This plate ties together the four arms of a small quadcopter and carries its electronics. Datum: craft centre, +y forward; sizes in mm.

- Below: arms 14 wide on the diagonals, each with a slot 6 wide in its root, out to 25 from the centre, for the head of a flight board screw. M3 screws from above at (±31, ±31) and (±37.1, ±37.1). Posts at (±10.5, -75), M3 from above.
- Flight boards above: M3 screws from below on a 30.5 square, fixed before the boards go on.
- Computer posts above: M2.5 from below at x ±24.5, y 19 and -39. The front pair lies over the arms.
- Regulator, 38 x 32, centred at y -70: M2.5 from above, 31 x 25 pitch.
- Camera bracket: M3 from above at (±16, 48).
- Capacitor, 10 across, tied down at y -42.
- A 5.8 x 2.7 plug passes down at x 31.
- Receiver, 10 x 18, at x -39; buzzer, 9 across, at x 39.5.
- Landing: 29 N up on each arm, 150 out. 300 a year.

Ten of these screws need a thread in the plate itself, so it holds their nuts. 6061-T6 takes pressed steel nuts, in 4.2 mm holes for the flight boards, regulator and camera bracket.

The computer's screws must not stand proud over the arms. At 2 mm, the sheet takes a countersink 1.25 mm deep and still leaves 0.75 mm under the head. Milling it underside up cuts outline, holes and countersinks in one set-up.

The body is 90 x 120 mm, which takes in receiver and buzzer. Its corners are cut at 45°, 5.5 mm beyond the outer arm screws. A tail 44 mm wide runs back to y -90 under the regulator.

Two 3.2 mm holes beside the capacitor take its tie, and a 6 x 12 mm slot passes the plug. One window ahead of the computer and one under the regulator take out unneeded metal.

CAD program (build123d, mm):

```python
"""Main plate."""

import math
from build123d import *

M3_CLEAR = 3.2
PRESS_NUT_HOLE = 4.2
SINK_D = {2: 4.5, 2.5: 5.6}  # heads of ISO 10642
SINK_CLEAR = {2: 2.6, 2.5: 3.1}  # coarse series, so that a countersink leaves a third of the sheet
CLAMP_R = 52.5  # from the centre to the arm's outer screw
PLATE_T = 2
PLATE_W, PLATE_L, PLATE_CORNER, PLATE_R = 90, 120, 23, 6
TAIL_W, TAIL_END, TAIL_R = 44, 90, 12
WINDOW_R = 3
MAIN_WINDOW, TAIL_WINDOW = (20, 40), (10, 26)  # from and to y, ahead of the computer; width and length, under the regulator
LEAD_SLOT_X, LEAD_SLOT = 31, (12, 6)  # way down for the sensor leads
STACK_PITCH = 30.5  # standard flight stack, M3
POST_PITCH = 62
TAIL_POST_X, TAIL_POST_Y = 10.5, -75
CAPACITOR_D = 10
CAPACITOR_Y = -42
REGULATOR_W = 38
REGULATOR_L = 32
REGULATOR_R = 3.5
REGULATOR_Y = -70
REGULATOR_PITCH = (REGULATOR_W - 2 * REGULATOR_R, REGULATOR_L - 2 * REGULATOR_R)
COMPUTER_PITCH = (49, 58)  # standard 85 x 56 single-board computer, M2.5
COMPUTER_Y = -10
CAMERA_Y = 48
MOUNT_PITCH = 32
TIE_T = 1


def grid(pitch_x, pitch_y, y=0):
    """The four corners of a hole pattern about (0, y), anticlockwise from the front right."""
    return [(sx * pitch_x / 2, y + sy * pitch_y / 2) for sx, sy in ((1, 1), (-1, 1), (-1, -1), (1, -1))]


def pair(x, y):
    return [(x, y), (-x, y)]


def mirrored(half):
    """A closed outline from its right half."""
    return [*half, *[(-x, y) for x, y in reversed(half)]]


STACK_HOLES = grid(STACK_PITCH, STACK_PITCH)
POST_HOLES = grid(POST_PITCH, POST_PITCH)
CLAMP_HOLES = grid(CLAMP_R * math.sqrt(2), CLAMP_R * math.sqrt(2))
TAIL_POST_HOLES = pair(TAIL_POST_X, TAIL_POST_Y)
COMPUTER_HOLES = grid(*COMPUTER_PITCH, COMPUTER_Y)
REGULATOR_HOLES = grid(*REGULATOR_PITCH, REGULATOR_Y)
MOUNT_HOLES = pair(MOUNT_PITCH / 2, CAMERA_Y)
PLATE_SIDE = [(PLATE_W / 2 - PLATE_CORNER, PLATE_L / 2), (PLATE_W / 2, PLATE_L / 2 - PLATE_CORNER), (PLATE_W / 2, PLATE_CORNER - PLATE_L / 2)]

with BuildPart() as plate:
    with BuildSketch() as outline:
        Polygon(*reversed(mirrored([*PLATE_SIDE, (TAIL_W / 2, -PLATE_L / 2), (TAIL_W / 2, -TAIL_END)])), align=None)
        fillet(outline.vertices().filter_by_position(Axis.Y, -PLATE_L / 2 - 1, PLATE_L), PLATE_R)
        fillet(outline.vertices().group_by(Axis.Y)[0], TAIL_R)
        with Locations((LEAD_SLOT_X, 0)):
            SlotOverall(*LEAD_SLOT, rotation=90, mode=Mode.SUBTRACT)
    extrude(amount=PLATE_T)
    with BuildSketch() as windows:
        near, far = MAIN_WINDOW
        Polygon((0, near), *pair(far - near, far), align=None)
        with Locations((0, REGULATOR_Y)):
            Rectangle(*TAIL_WINDOW)
        fillet(windows.vertices(), WINDOW_R)
    extrude(amount=PLATE_T, mode=Mode.SUBTRACT)
    with Locations(*POST_HOLES, *CLAMP_HOLES, *TAIL_POST_HOLES, *pair((CAPACITOR_D + TIE_T) / 2, CAPACITOR_Y)):
        Hole(M3_CLEAR / 2)
    with Locations(*STACK_HOLES, *MOUNT_HOLES, *REGULATOR_HOLES):
        Hole(PRESS_NUT_HOLE / 2)
    with Locations(*[Pos(x, y) * Rot(180, 0, 0) for x, y in COMPUTER_HOLES]):
        CounterSinkHole(SINK_CLEAR[2.5] / 2, SINK_D[2.5] / 2, counter_sink_angle=90)  # heads lie flush over the arms

result = plate.part
```
